A bin shed's door is only 0.6 mm thick where its knob lock is mounted, and needs this part between the lock's rosette and the outside of the skin. Flats in the skin's own hole keep the lock from turning. From the lock's axis, the body is 19 mm across and the rosette 44 mm. Two 4 mm pegs stand 19 mm above and below the axis; they reach 4 mm behind the rosette and must still pass through the skin. The door's free edge is 35 mm away. A hand tugs or pushes the knob, which stands 42 mm out, with up to 50 N and seldom quite straight. It is in view and in the rain. Yearly number: 3,000.

Pushing or tilting the knob presses the rosette's rim into thin sheet. A wider, stiffer disc under it lengthens that line of contact from 138 mm round a 44 mm circle to 201 mm round a 64 mm one. The disc also clamps the skin flat around the lock. A straight tug is carried by the lock's own nut and washer behind the door.

The diameter is set by the door's edge: a 32 mm radius leaves 3 mm of the 35 mm.

The disc is 1.5 mm 304 stainless. With the skin that makes 2.1 mm, so the 4 mm pegs still pass through both.

The centre hole is plain and round, 19.4 mm, since the skin already keeps the lock from turning. The pegs' holes are 4.5 mm and stay hidden under the rosette. The disc is laser cut and tumbled, which leaves no sharp rim for the hand.

The model, in FreeCAD:

```python
"""Lock plate."""

import FreeCAD as App
import Part
from FreeCAD import Vector

CLEAR = {4: 4.5, 5: 5.5, 6: 6.6, 10: 10.5}
LOCK_D = 19
LOCK_PLAY = 0.2
PEG_D = 4
PEGS = (-19, 19)
PLATE_T, LOCK_PLATE_D = 1.5, 64  # the plate spreads the lock's load over the thin skin

plate = Part.makeCylinder(LOCK_PLATE_D / 2, PLATE_T)
holes = [Part.makeCylinder((LOCK_D + 2 * LOCK_PLAY) / 2, PLATE_T + 2, Vector(0, 0, -1))]
holes += [Part.makeCylinder(CLEAR[PEG_D] / 2, PLATE_T + 2, Vector(0, y, -1)) for y in PEGS]
plate = plate.cut(holes)

result = plate
Part.show(result)
```
